This wheel is the first reduction behind the motor that rolls a robot's forearm. It sits on a short countershaft and must never slip or work loose, because its play shows at the welding wire.

Take the shaft's shoulder as zero. The journal behind it measures 12.012 mm and carries a key 4 mm wide and 10 mm long, standing 1.5 mm proud. A bearing ring follows at 15 mm; leave at least 2 mm before it for a ground spacer. The motor pinion has 17 teeth, module 0.8, 51.6 mm away, and covers 0 to 13 mm. The housing round the wheel is bored to 96 mm.

Peak torque is 13.3 N·m, reversing, at up to 630 rpm in oil. We build 1,000 a year.

With 51.6 mm between centres the wheel needs 2 × 51.6/0.8 − 17 = 112 teeth. It is 91.2 mm over the tips, so it clears the 96 mm bore by 2.4 mm all round.

13.3 N·m at 44.8 mm is about 300 N. A 12 mm face keeps the root stress near 70 MPa, lies wholly within the pinion's 13 mm, and leaves 3 mm for the spacer. The teeth are hobbed in 16MnCr5 and case hardened, and thinned by only 0.016 mm to keep play small. Hardening warps a disc of this size by more than that, so the flanks are ground afterwards, true to the bore.

The bore is ground to 11.99 mm, a press fit of 0.022 mm on the journal. The press removes all rocking when the torque reverses, and the key is there against slip. The keyway is broached right through, with 0.3 mm above the key so that it never lifts the wheel off centre. The body stays a plain disc, which turns and hardens evenly.

The part in CadQuery (millimetres):

```python
"""Counter wheel. The shaft's shoulder, the brief's zero, lies at z = -20; the brief's distances run from it toward -z."""

import math
import cadquery as cq

KEY_RISE = 1.5  # DIN 6885: how far a key of this width stands out of its shaft
KEY_PLAY = 0.3

# Involute spur teeth of 20 degrees between two levels, thinned by a share of the module; one tooth points along x.
module, teeth, start, end, thinning = 0.8, 112, -32, -20, 0.02
radius = module * teeth / 2
tip = module * (teeth + 2)
backlash = thinning * module
base = radius * math.cos(math.radians(20))

bore = 11.99
edge = 0.3
shaft, key_width = 12, 4
keyway_top = shaft / 2 + KEY_RISE + KEY_PLAY


def polar(radius, angle):
    return (radius * math.cos(math.radians(angle)), radius * math.sin(math.radians(angle)))


def flank(r, side, turn):
    pressure, roll = math.acos(base / radius), math.acos(min(base / r, 1))
    half = math.pi / 2 / teeth - backlash / 2 / radius - math.tan(roll) + roll + math.tan(pressure) - pressure
    return polar(r, turn + side * math.degrees(half))


root, top = radius - 1.25 * module, radius + 1.1 * module
pitch = 360 / teeth

# Toothed outline, reaching just past the tip circle
gear = cq.Workplane("XY", origin=(0, 0, start)).moveTo(*flank(root, -1, 0))
for k in range(teeth):
    turn = k * pitch
    if k:
        gear = gear.lineTo(*flank(root, -1, turn))
    gear = (
        gear.threePointArc(flank(radius, -1, turn), flank(top, -1, turn))
        .lineTo(*flank(top, 1, turn))
        .threePointArc(flank(radius, 1, turn), flank(root, 1, turn))
    )
gear = gear.close().extrude(end - start)

# Turned blank with chamfered rim and bore
blank = (
    cq.Workplane("XY", origin=(0, 0, start))
    .circle(tip / 2)
    .circle(bore / 2)
    .extrude(end - start)
    .edges("%CIRCLE")
    .chamfer(edge)
)

keyway = cq.Workplane("XY", origin=(0, 0, start)).box(
    keyway_top, key_width, end - start, centered=(False, True, False)
)

result = blank.cut(keyway).intersect(gear)
```
